At the foot of each of a forklift's two lift cylinders, a closed end has to seat the barrel, let in the oil and stand on the mast's foot plate; 400 are needed a year. From that plate, the barrel (45 mm bore, 55 mm outside) begins at height 50, the piston comes to rest at 60, and a burst valve with an M12 x 1.5 thread to ISO 9974 enters from the side at 33. Oil at up to 130 bar presses down with 21 kN, about 5 l/min flows in each cylinder, and the base must be held to the plate from below.

Everything here is round about one axis except the port, so it is turned from S355 bar, which also welds well to the barrel.

The body is 55 mm across, flush with the barrel. A 44.8 mm spigot enters the bore by 10 mm and centres it, and a bevel below gives the weld its root. The spigot's top is the piston's rest.

Oil enters by a 6 mm cross hole and rises through a 7 mm one. At 5 l/min it moves at 2.9 m/s in the smaller. The port has a 20 mm spot face, 2 mm deep, so the sealing ring lies flat on a round body.

An M10 thread in the underside, 13 mm deep, takes the holding screw. Its core hole ends about 10 mm below the oil ways, so the screw can't open a leak. The 21 kN goes straight down into the plate, and the screw only locates.

CAD program (build123d, mm):

```python
"""Cylinder base. z is the height over the floor that the truck stands on; the foot plate's top is at z = 115."""

from build123d import *

FOOT_TOP = 115
BARREL_R = 27.5
BORE_R = 22.5
BASE_TOP = 175
PITCH = {3: 0.5, 4: 0.7, 5: 0.8, 6: 1, 8: 1.25, 10: 1.5, 12: 1.75, 16: 2, 20: 2.5}
UP, DOWN, AHEAD, ASTERN = (0, 0, 1), (0, 0, -1), (1, 0, 0), (-1, 0, 0)
CUT = Mode.SUBTRACT
HERE = Location()


def facing(at, way):
    """A place whose z points along way; its y points up if z is level."""
    return Plane(at, x_dir=AHEAD if abs(way[2]) == 1 else Vector(UP).cross(Vector(way)), z_dir=way).location


def outline(plane, corners):
    """A sketch from its corners (x, y) or (x, y, radius)."""
    turning = sum(a[0] * b[1] - b[0] * a[1] for a, b in zip(corners, [*corners[1:], corners[0]]))
    with BuildSketch(plane) as sketch:
        Polygon(*[corner[:2] for corner in (corners if turning > 0 else corners[::-1])], align=None)
        for x, y, *radius in corners:
            if radius:
                fillet(sketch.vertices().sort_by_distance((x, y, 0))[0], radius[0])
    return sketch.sketch


def turn(profile, place=HERE, mode=Mode.ADD):
    """Revolves corners (r, z) about the z of that place."""
    revolve(outline(Plane(place * Plane.XZ.location), profile), Axis(place), mode=mode)


def holes(d, places, depth, start=0):
    """Holes that run into the work against the z of each place, beginning start below it."""
    with Locations([place * Pos(0, 0, -start - depth / 2) for place in places]):
        Cylinder(d / 2, depth, mode=CUT)


def tapped(d, places, depth, start=0, pitch=None):
    """Blind threads, with the core hole three pitches deeper."""
    pitch = pitch or PITCH[d]
    holes(d, places, depth, start)
    holes(round(d - pitch + 0.01, 1), places, depth + 3 * pitch, start)


PORT, PORT_PITCH, SPOT_FACE = facing((-BARREL_R, 0, 148), ASTERN), 1.5, (20, 2)  # ISO 9974 M12 x 1.5
CYLINDER_BASE = [(0, FOOT_TOP), (BARREL_R - 1, FOOT_TOP), (BARREL_R, FOOT_TOP + 1), (BARREL_R, BASE_TOP - 14), (BORE_R + 1, BASE_TOP - 10), (BORE_R - 0.1, BASE_TOP - 10),
                 (BORE_R - 0.1, BASE_TOP - 1), (BORE_R - 1, BASE_TOP), (0, BASE_TOP)]  # bevelled for the barrel's weld

with BuildPart() as base:
    turn(CYLINDER_BASE)
    tapped(10, [facing((0, 0, FOOT_TOP), DOWN)], 13)
    holes(SPOT_FACE[0], [PORT], SPOT_FACE[1])
    tapped(12, [PORT], 14, SPOT_FACE[1], PORT_PITCH)
    holes(6, [PORT], BARREL_R)
    holes(7, [Pos(0, 0, BASE_TOP)], BASE_TOP - PORT.position.Z + 5)

result = base.part
```
